Beside a machine's central bed runs a light bar that carries limit switches. It needs a support from the bed partway along, and a moving chain is in the way.

Seen from the end, with the bed's top edge as datum:
- the bed's side is vertical and goes down 58 mm from the datum;
- the bar's underside is 50 mm wide, centred 116 mm out and 58 mm up;
- the chain's lower run fills the space from 31 to 51 mm out, up to 16 mm below the datum;
- its upper run and the ram's crossbar stay more than 85 mm above the datum.

The bar with its switches puts a few kilograms on the support, and a knock may add 100 N. There is one on each side of the bed, so 20 a year.

The only way out is between the two runs of chain, so the support is a cranked arm. I cut it by laser from 10 mm S235 plate. A flat profile can take any path through the gap, needs no bending, and turns over to serve the other side.

Its root lies 40 mm down the bed's side for a good weld. Then it steps over the lower run with 9 mm to spare and rises to the bar. The top edge is flat and 70 mm long. It covers the bar's whole width and 20 mm more on the bed's side.

Where the arm leaves the bed it is about 34 mm deep. A 100 N knock at the bar, 96 mm further out, makes 9.6 N m there, or 5 MPa. The shape is set by the clearances and not by strength.

The part in build123d (millimetres):

```python
"""Switch stay. Stands on the bed's side, and reaches out between the chain's two runs.

x runs outward from the bar's middle, which is 116 mm out from the bed's side; y runs up from the bed's top edge.
"""

from build123d import *

BASE_Z = 145
MIDDLE_SECTION = (152, 49, 6)
BED_SECTION = 178, 58, 10  # C180 x 22
MIDDLE_TOP = BASE_Z + MIDDLE_SECTION[1]
BED_TOP = MIDDLE_TOP + BED_SECTION[1]
PLATE_T = 10
SWITCH_X = 205
SWITCH_Z = 335
SWITCH_BAR_SECTION = (50, 25, 6)


def outline(*corners):
    with BuildSketch(mode=Mode.PRIVATE) as section:
        with BuildLine():
            Polyline(*corners, close=True)
        make_face()
    return section.sketch


def plate(section, thickness, *drilled):
    """A flat piece about z = 0. drilled: (diameter, [(x, y), ...])."""
    with BuildPart() as body:
        extrude(section, amount=thickness / 2, both=True)
        for d, spots in drilled:
            with Locations(*spots):
                Hole(d / 2)
    return body.part


edge, top, half = BED_SECTION[0] / 2 - SWITCH_X, SWITCH_Z - SWITCH_BAR_SECTION[1] - BED_TOP, SWITCH_BAR_SECTION[0] / 2

result = plate(outline((edge, -40), (edge + 20, -40), (edge + 20, -8), (edge + 55, -4), (half, top - 25), (half, top), (-half - 20, top), (edge, 14)), PLATE_T)
```
